Rollers carry the closing force of a sheet gripper from its yoke to the cam slots in its jaws.

1. Each cam slot is 10.3 mm wide, with hardened walls, and is cut through two cheeks 3.9 mm thick with a 4 mm gap between them.
2. A 3.7 mm blade of the yoke stands in the gap. A 4.97 mm pin passes through it and carries one roller in each cheek.
3. The pin has a head 6.5 mm across and 1.3 mm thick at one end and a retaining ring 5.8 mm across at the other. Neighbours slide past both outer faces of the jaw, so nothing may stand beyond 5.9 mm from the blade's middle.
4. Each roller carries 903 N at worst, turning slowly in grease.
5. Four per gripper, 4,000 a year, all alike.

A line contact under 903 N comes to about 1,380 MPa on a flat wall, so the roller is bearing steel, 100Cr6. It is turned, hardened through to 60 HRC and ground outside and in the bore.

At 10 mm it leaves 0.3 mm in the slot, so it rolls on one wall and stays free of the other. It is 3.9 mm wide, as thick as a cheek, with only 0.2 mm broken at the edges to keep the contact line long.

The outer face has a seat 7 mm across and 1.4 mm deep. It hides either the pin's head or its ring, so one roller serves all four places and nothing rubs on the neighbours. The bore that remains is 2.5 mm long: 903 / (5 × 2.5) = 72 MPa, which suits slow turning in grease.

The model, in build123d:

```python
"""Cam roller. z = 0 is the face toward the blade; the seat in the other face hides the pin's head or its ring."""

from build123d import *

ROLLER_D = 10
ROLLER_T = 3.9
ROLLER_SEAT_D = 7
ROLLER_SEAT_L = 1.4
ROLLER_EDGE = 0.2
CAM_PIN_D = 5
BASE = (Align.CENTER, Align.CENTER, Align.MIN)

with BuildPart() as roller:
    Cylinder(ROLLER_D / 2, ROLLER_T, align=BASE)
    chamfer(edges().filter_by(GeomType.CIRCLE), ROLLER_EDGE)
    with Locations((0, 0, ROLLER_T)):
        CounterBoreHole(CAM_PIN_D / 2, ROLLER_SEAT_D / 2, ROLLER_SEAT_L)

result = roller.part
```
